- Upper half of a plug-in battery for a small quadcopter. It locks itself in and is released by a thumb.
- Datum: craft centre on the ground, x toward the tail, z up; mm.
- Joins a floor plate whose top is at z 22.4, from x -26.3 to the tail. A rib on the plate, 7.2 wide, from x 29.2 to 30.7 and up to z 33.0, ends the latch's travel.
- Cell: 48 x 16 x 9.5, its long edges rounded 2.5, from x -19.3, lying on the floor. It may swell by a tenth.
- Upright board, 16 wide, 10 high and 0.8 thick, its corners rounded 1.5, its rear face at x -21. Two sockets up to 7.5 wide face forward, the upper one's top at z 31.3.
- Slides in from the tail between guides 19.1 apart, under ribs at z 34.25.
- Behind x 28.9 it completes the hull: tail at x 36.5, half width 13.6 at z 21.3; x 32.9 and 11.2 at z 36.6.
- A fixed lip just ahead of that, from x 27.8 to 28.7, has its underside at z 36.4.
- A hard landing pulls with 8 N. Latched at every flight; 100,000 a year.

Latching at every flight calls for a spring that cannot get lost, so the latch is a tongue of the case itself. I mould it in ABS. The core rises through the roof to form the tongue's underside, and no slide is needed.

The tongue is 7.2 mm wide and 1.7 thick, and rises from its root at x 13.5. Its barb stands 0.75 mm above the lip's underside. An 8 N pull on that face is 8 / (0.75 x 7.2) = 1.5 MPa. A press of 1.5 mm at the thumb ridge, 17.8 mm from the root, frees it at about 1.2% strain. The ridge also gives the thumb something to pull by. Round ends on the slits spare the root.

Walls are 1.0 mm. The roof's outside is at z 34.0, which leaves 1.1 mm over the cell and 0.25 under the ribs. Two pairs of ribs hold the board's edges, and a notch in the front lays both sockets open. Chamfered front edges help it find the guides.

The model, in build123d:

```python
"""Battery case."""

import math
from functools import cache
from build123d import *

WALL = 1.0
DRAFT = 0.6
PLAY = 0.1
BAND_HIGH = 21.3
WAIST = (36.5, 36.5, 13.6, 15, 15, 0)
CANOPY_ROWS = [(BAND_HIGH, *WAIST), (25.5, 36.15, 36.35, 13.4, 15.3, 15, 4), (29.5, 35.4, 36, 12.95, 15.8, 15, 10), (33.2, 34, 34.9, 12.2, 16.4, 15, 17), (36.6, 32.2, 32.9, 11.2, 17, 15, 34)]
BEVEL_ROW = (40.2, 27.2, 25.5, 7.2, 11, 9, 52)
ROOF_LINE = [(-35, 39.6), (-10, 39.75), (14, 39.55), (35, 38.4)]
ROOF_HALF, ROOF_CROWN, HEIGHT = 15, 1.8, 40
TAIL_SEAM = 28.8
CATCH_UNDER = 36.4  # lip for the battery's latch
CELL = (48, 16, 9.5)
CELL_ROOM = 1.1
PACK_BOTTOM = BAND_HIGH + PLAY
PACK_FLOOR = PACK_BOTTOM + WALL
PACK_TOP = PACK_FLOOR + CELL[2] + CELL_ROOM + WALL
PACK_FRONT = -26.3
PACK_HALF = 9.3
PACK_EDGE = 3.4
PACK_LEAD_IN = 0.6
CAP_FRONT = TAIL_SEAM + 0.15
LATCH_ROOT = 13.5
LATCH_HALF = 3.6
LATCH_THICK = 1.7
LATCH_SLIT = 0.6
LATCH_END = 33.3
LATCH_LOW, LATCH_NECK, LATCH_WINDOW_LOW = PACK_TOP - WALL, CATCH_UNDER - 0.3, PACK_TOP - 2
LATCH_HIGH = LATCH_LOW + LATCH_THICK
LATCH_SILL = 34  # crown of the window's rear edge, which the thumb meets
LATCH_HEEL = (5, 2, 0.6, 4.55)  # the roof thickens toward the latch's root and ends ahead of the slits: from, full from, to, half width
BARB_TOP, BARB_BACK = CATCH_UNDER + 0.75, TAIL_SEAM - WALL - 0.3
RIDGE_XS, RIDGE_TOP, RIDGE_HEIGHT = (30.8, 31.9), 37.7, 1.2  # the thumb presses it down and draws the battery out by it
LATCH_TOP = [(LATCH_ROOT - 1, LATCH_HIGH), (LATCH_ROOT + 1.5, LATCH_HIGH), (25, LATCH_NECK), (BARB_BACK - 0.3, BARB_TOP), (BARB_BACK, BARB_TOP), (BARB_BACK, LATCH_NECK), (CAP_FRONT + 0.25, LATCH_NECK), (RIDGE_XS[0], RIDGE_TOP - RIDGE_HEIGHT), (RIDGE_XS[0] + 0.05, RIDGE_TOP), (RIDGE_XS[1], RIDGE_TOP), (LATCH_END, 36.4)]
LATCH_UNDER = [(LATCH_ROOT - 1, LATCH_LOW), (LATCH_ROOT + 1.7, LATCH_LOW), (25.2, LATCH_NECK - LATCH_THICK), (31.2, LATCH_NECK - LATCH_THICK), (32, 35.6), (LATCH_END, 35.35)]
USB, USB_Z = (7.5, 2.6, 4.5), 30  # micro-B receptacle
PACK_NOTCH = (7.8, USB_Z + USB[1] / 2 + 0.15)
BOARD = 0.8
CHARGE_SIZE = (16, 10)
CHARGE_AT = (-21, 0, PACK_FLOOR + CHARGE_SIZE[1] / 2)
UP = (Align.CENTER, Align.CENTER, Align.MIN)
CUT = Mode.SUBTRACT


def block(xs, ys, zs, mode=Mode.ADD):
    """A box between two values on each axis."""
    with Locations(Vector(*(sum(span) / 2 for span in (xs, ys, zs)))):
        Box(*(abs(b - a) for a, b in (xs, ys, zs)), mode=mode)


def rib(xs, ys, tip, root, mode=Mode.ADD):
    """A drafted block, with these sizes at its tip."""
    grow = 2 * abs(root - tip) * math.tan(math.radians(DRAFT))
    with BuildSketch(Plane.XY.offset(root)) as base:
        with Locations((sum(xs) / 2, sum(ys) / 2)):
            Rectangle(abs(xs[1] - xs[0]) + grow, abs(ys[1] - ys[0]) + grow)
    extrude(base.sketch, amount=tip - root, taper=DRAFT, mode=mode)


def holes(places, d, low, high):
    with Locations(*[(x, y, low) for x, y in places]):
        Cylinder(d / 2, high - low, align=UP, mode=CUT)


def polar(radius, angle):
    return radius * math.cos(math.radians(angle)), radius * math.sin(math.radians(angle))


def profile(points, plane=Plane.XZ):
    with BuildSketch(plane) as face:
        with BuildLine():
            Polyline(*points, close=True)
        make_face()
    return face.sketch


def capsule(row, wall=0.0):
    """The hull's outline at one row, moved inward by wall."""
    level, *sizes, lean = row
    inward, down = polar(wall, lean)
    nose, tail, half, front, back = (size - inward for size in sizes)
    with BuildSketch(Plane.XY.offset(level - down)) as face:
        with BuildLine():
            EllipticalCenterArc((front - nose, 0), front, half, start_angle=90, arc_size=180)
            Line((front - nose, -half), (tail - back, -half))
            EllipticalCenterArc((tail - back, 0), back, half, start_angle=-90, arc_size=180)
            Line((tail - back, half), (front - nose, half))
        make_face()
    return face.sketch


@cache
def upper_hull(wall=0.0):
    """Canopy and battery end as one solid: sides, bevel and crowned top panel. With wall, the room inside."""
    with BuildPart() as sky:
        for x, z in ROOF_LINE:
            edge = z - wall - ROOF_CROWN
            with BuildSketch(Plane.YZ.offset(x)):
                with BuildLine():
                    ThreePointArc((-ROOF_HALF, edge), (0, z - wall), (ROOF_HALF, edge))
                    Polyline((ROOF_HALF, edge), (ROOF_HALF, z + 5), (-ROOF_HALF, z + 5), (-ROOF_HALF, edge))
                make_face()
        loft()
    with BuildPart() as hull:
        loft([capsule(row, wall) for row in (CANOPY_ROWS[-1], BEVEL_ROW)], ruled=True)
        add(sky.part, mode=CUT)
        loft([capsule(row, wall) for row in CANOPY_ROWS])
    return hull.part


def behind(x, low, lean):
    """All that lies behind x and above low; its face leans back by lean degrees."""
    with BuildPart() as space:
        extrude(profile([(x, low), (x + 22 * math.tan(math.radians(lean)), low + 22), (45, low + 22), (45, low)]), amount=20, both=True)
    return space.part


def pack_tray(inset, back):
    """The part of the battery that lies in the canopy."""
    with BuildPart() as tray:
        with BuildSketch(Plane.XY.offset(PACK_FLOOR)):
            with Locations((PACK_FRONT + inset, 0)):
                Rectangle(back - PACK_FRONT - inset, 2 * (PACK_HALF - inset), align=(Align.MIN, Align.CENTER))
        extrude(amount=PACK_TOP - inset - PACK_FLOOR, taper=DRAFT)
        top = tray.faces().sort_by(Axis.Z)[-1].edges()
        fillet(top.filter_by(Axis.X), PACK_EDGE - inset)
    return tray.part


def pack_cap(inset):
    """The battery's end, which completes the hull."""
    with BuildPart() as cap:
        add(upper_hull(inset))
        add(behind(CAP_FRONT + inset, PACK_FLOOR, DRAFT), mode=Mode.INTERSECT)
    return cap.part


def pack_notch():
    """Lays both sockets open in the battery's front."""
    with BuildPart() as notch:
        rib((PACK_FRONT - 1, PACK_FRONT + 2), (-PACK_NOTCH[0] / 2, PACK_NOTCH[0] / 2), PACK_NOTCH[1], PACK_FLOOR)
    return notch.part


def latch_sill():
    """Cuts the rear edge of the latch's window down to an arch with a blunt land."""
    half = LATCH_HALF + LATCH_SLIT
    with BuildPart() as sill:
        with BuildSketch(Plane.YZ.offset(LATCH_END + LATCH_SLIT)):
            with BuildLine():
                arch = ThreePointArc((-half, LATCH_WINDOW_LOW), (0, LATCH_SILL), (half, LATCH_WINDOW_LOW))
                Polyline(arch @ 1, (half, HEIGHT), (-half, HEIGHT), arch @ 0)
            make_face()
        extrude(amount=WALL, dir=(1, 0, 0))
    return sill.part


board_x, (heel, full, end, half) = CHARGE_AT[0], LATCH_HEEL
with BuildPart() as slots:  # for the board
    for side in (-1, 1):
        for x in (board_x - BOARD - 0.15 - WALL, board_x + 0.15):
            rib((x, x + WALL), (side * (CHARGE_SIZE[0] / 2 - 0.45), side * PACK_HALF), PACK_FLOOR, PACK_TOP)
    add(pack_tray(WALL / 2, 0), mode=Mode.INTERSECT)
with BuildPart() as case:
    add(pack_tray(0, CAP_FRONT + 0.6))
    chamfer(case.faces().sort_by(Axis.X)[0].edges().sort_by(Axis.Z)[1:], PACK_LEAD_IN)
    add(pack_cap(0))
    add(pack_cap(WALL), mode=CUT)
    add(pack_tray(WALL, CAP_FRONT + 1.5), mode=CUT)
    add(slots.part)
    add(pack_notch(), mode=CUT)
    # Latch: a tongue that rises from the roof to a barb and a thumb pad with a ridge
    extrude(profile([(LATCH_ROOT - heel, PACK_TOP), (LATCH_ROOT - full, LATCH_HIGH), (LATCH_ROOT - end - 0.1, LATCH_HIGH), (LATCH_ROOT - end, PACK_TOP)]), amount=half, both=True)
    block((LATCH_ROOT, LATCH_END + LATCH_SLIT), (-LATCH_HALF - LATCH_SLIT, LATCH_HALF + LATCH_SLIT), (LATCH_WINDOW_LOW, HEIGHT), CUT)
    add(latch_sill(), mode=CUT)
    extrude(profile(LATCH_TOP + LATCH_UNDER[::-1]), amount=LATCH_HALF, both=True)
    holes([(LATCH_ROOT, side * (LATCH_HALF + LATCH_SLIT / 2)) for side in (-1, 1)], 1, LATCH_WINDOW_LOW, LATCH_HIGH)  # round ends for the slits

result = case.part
```
